The rear bearings of a 30,000 rpm spindle sit in a steel carrier, 77.98 mm across and 44 mm long, that must slide 2 mm along the axis as the shaft grows, inside an aluminium block that gets warm. The block offers an 84 mm bore, 49 mm long, with a step to 86 mm at its rear end; a 45.5 mm shaft passes through, and a rotating part begins 55 mm ahead of the carrier's rear face. Six springs on a 66 mm circle push the carrier rearward and need a wall to stand on, a 4 mm pin on the same circle, midway between two springs, must keep it from turning, and the side load is about 190 N.

A steel carrier would wear an aluminium bore, so it slides in a steel cup, turned, nitrided and ground.

The block grows more than the cup as it warms. I make the cup 84.06 mm for the 84 mm bore. At the loose end of both tolerances 0.04 mm of grip remains, and that lasts for about 40 K of warming. The shrink also closes the thin 3 mm wall, by about as much as the carrier's 0.02 mm of play, so the 78 mm bore is finished with the cup in the block.

The bore is 46 mm deep: 44 for the carrier and 2 to slide. A 6 mm lip then carries the springs and holds the pin in a reamed 3.98 mm hole; its 52 mm bore clears the shaft. The springs push the cup forward, so a 3 mm flange at the rear bears on the block's step.

The part in build123d (millimetres):

```python
"""Carrier cup."""

from math import cos, radians, sin
from typing import NamedTuple
from build123d import *

FRONT = (0, 1, 0)


class Holes(NamedTuple):
    """Like holes, drilled into a face that looks toward `out`."""
    name: str
    out: tuple
    mouths: list
    d: float
    depth: float
    thread: tuple = None  # diameter, pitch, depth
    seat: tuple = None  # counterbore: diameter, depth
    sink: float = None  # diameter of a 90 degree countersink
    fit: bool = False  # reamed


def polar(r, *angles):
    return [(r * cos(radians(a)), r * sin(radians(a))) for a in angles]


def on(y, places):
    return [(x, y, z) for x, z in places]


CARRIER_D = 78
CARRIER_L = 44
FLOAT = 2
LIP_BORE = 52
ROOM_D = 86
PRELOAD_R = 33
KEY_PIN = polar(PRELOAD_R, 30)
LIP_Y, LIP_T, CUP_D, CUP_SHRINK, CUP_FLANGE_T = CARRIER_L + FLOAT, 6, 84, 0.06, 3  # the carrier slides steel on steel, in a cup that stays tight in the warm block
CUP_L = LIP_Y + LIP_T
CUP_OUT = [(ROOM_D - 0.5, 0), (ROOM_D - 0.5, CUP_FLANGE_T), (CUP_D + CUP_SHRINK, CUP_FLANGE_T), (CUP_D + CUP_SHRINK, CUP_L - 1), (CUP_D - 1, CUP_L)]
CUP_BORE = [(CARRIER_D + 1.5, 0), (CARRIER_D, 2), (CARRIER_D, LIP_Y), (LIP_BORE, LIP_Y), (LIP_BORE, CUP_L)]
CUP_HOLES = [Holes("key pin", FRONT, on(CUP_L, KEY_PIN), 3.98, LIP_T, fit=True)]


def turn(outside, bore, mode=Mode.ADD):
    if not isinstance(bore, list):
        bore = [(bore, outside[0][1]), (bore, outside[-1][1])]
    with BuildSketch() as section:
        Polygon(*[(d / 2, y) for d, y in outside + bore[::-1]], align=None)
    revolve(section.sketch, Axis.Y, mode=mode)


def groove(*grooves):
    for g in grooves:
        turn([(g.root, g.y), (g.root, g.y + g.width)], g.mouth, Mode.SUBTRACT)


def drill(*groups):
    for h in groups:
        with Locations(*[Plane(mouth, z_dir=h.out) for mouth in h.mouths]):
            for d, *_, depth in filter(None, [(h.d, h.depth), h.thread, h.seat]):
                Cylinder(d / 2, depth, align=(Align.CENTER, Align.CENTER, Align.MAX), mode=Mode.SUBTRACT)
            if h.sink:
                Cone(0, h.sink / 2, h.sink / 2, align=(Align.CENTER, Align.CENTER, Align.MAX), mode=Mode.SUBTRACT)


outside = CUP_OUT
bore = CUP_BORE
grooves = ()
holes = CUP_HOLES

with BuildPart() as piece:
    turn(outside, bore)
    groove(*grooves)
    drill(*holes)

result = piece.part
```
